Four rotor arms of a quadcopter lie on a lower plate and need a second plate above to clamp them. It also carries the electronics. Datum: the centre between the rotors, nose toward -y, mm, mirrored left and right.

1. M3 screws come up through the arms at (15, -39) and (15, 22). The second pair is under a circuit board, where no spanner fits.
2. M3 screws at (14.5, -4) and (15, 62) go on into posts standing on this plate.
3. Two boards sit above on four M3 screws, on a 30.5 mm square about (0, 22). An arm must slide out sideways below with these screws in place.
4. A 10 mm capacitor lies along the centreline and is tied down at y = 64.5 with a 2.5 mm cable tie.
5. Each rotor lifts with 15 N, 100 mm from the centreline, measured along its arm, which is swept by 20 degrees or more.
6. Quantity: 2,000 a year.

The plate's edge is 21 mm from the centreline, which leaves 78 mm of arm out to the motor. Each arm levers on that edge with 15 × 78 = 1,170 N mm, so the plate wants a stiff sheet: 3 mm carbon-epoxy, which the parts list books under phenolic laminate. It is routed, since a flat outline needs no tool of its own.

Four 4.2 mm holes take press nuts, so the arm screws tighten from below with nothing to hold above. The board screws are countersunk into the underside. Their heads take 1.8 of the 3 mm and end flush, and an arm slides past them.

The post and nut holes have a 0.3 mm lead-in on the underside, because the plate is lowered over eight standing screws. Two slots of 5 by 2.2 mm, 13 mm apart, take the capacitor's tie. Two windows on the centreline save weight away from the clamped edges.

The model, in CadQuery:

```python
"""Middle plate. Made with its countersinks up, and fitted turned over."""

import cadquery as cq

SUNK_M3 = 6.72
LEAD_IN = 0.3
MIDDLE_T = 3
M3_CLEAR = 3.2
PRESS_NUT_HOLE = 4.2
FRONT_POST = (14.5, -4)
REAR_POST = (15, 62)
FRONT_BOLT, REAR_BOLT = (15, -39), (15, 22)  # second screw of each arm
STACK_Y, STACK_PITCH = 22, 30.5  # standard 30.5 x 30.5 M3 flight stack
STACK_HOLES = [(sx * STACK_PITCH / 2, sy * STACK_PITCH / 2) for sx in (1, -1) for sy in (-1, 1)]
STACK_SCREWS = [(x, STACK_Y + y) for x, y in STACK_HOLES]
STRAP_Y, STRAP_X, STRAP_SLOT = 64.5, 6.5, (5, 2.2)  # slots for the capacitor's tie
MIDDLE_EDGE = [(0, -44, 20), (21, -49, 4), (21, 42, 10), (19.5, 46, 10), (19.5, 67, 4.4), (12.5, 67, 2), (9.5, 70, 2)]
MIDDLE_WINDOWS = [[(0, -28, 1.5), (7, -18, 2), (0, -8, 1.5)], [(0, 12, 1.5), (7, 22, 2), (0, 32, 1.5)]]


def both(*places):
    return [(side * x, y) for x, y in places for side in (1, -1)]


def mirrored(half):
    """A symmetric outline from its corners on the +x side."""
    return half + [(-x, y, r) for x, y, r in reversed(half) if x]


def rounded(corners):
    """A slab of the plate's thickness through corners (x, y, radius)."""
    slab = cq.Workplane("XY").polyline([c[:2] for c in corners]).close().extrude(MIDDLE_T)
    for x, y, r in corners:
        slab = slab.edges(cq.selectors.NearestToPointSelector((x, y, MIDDLE_T / 2))).fillet(r)
    return slab


# hole diameter, countersink diameter, places
MIDDLE_HOLES = [
    (M3_CLEAR, SUNK_M3, STACK_SCREWS),
    (M3_CLEAR, M3_CLEAR + 2 * LEAD_IN, both(FRONT_POST, REAR_POST)),
    (PRESS_NUT_HOLE, PRESS_NUT_HOLE + 2 * LEAD_IN, both(FRONT_BOLT, REAR_BOLT)),
]

plate = rounded(mirrored(MIDDLE_EDGE))
for window in MIDDLE_WINDOWS:
    plate = plate.cut(rounded(mirrored(window)))

straps = cq.Workplane("XY").pushPoints(both((STRAP_X, STRAP_Y))).slot2D(*STRAP_SLOT, angle=90).extrude(MIDDLE_T)
plate = plate.cut(straps)

for d, sink, places in MIDDLE_HOLES:
    plate = plate.faces(">Z").workplane(origin=(0, 0, MIDDLE_T)).pushPoints(places).cskHole(d, sink, 90)

result = plate
```
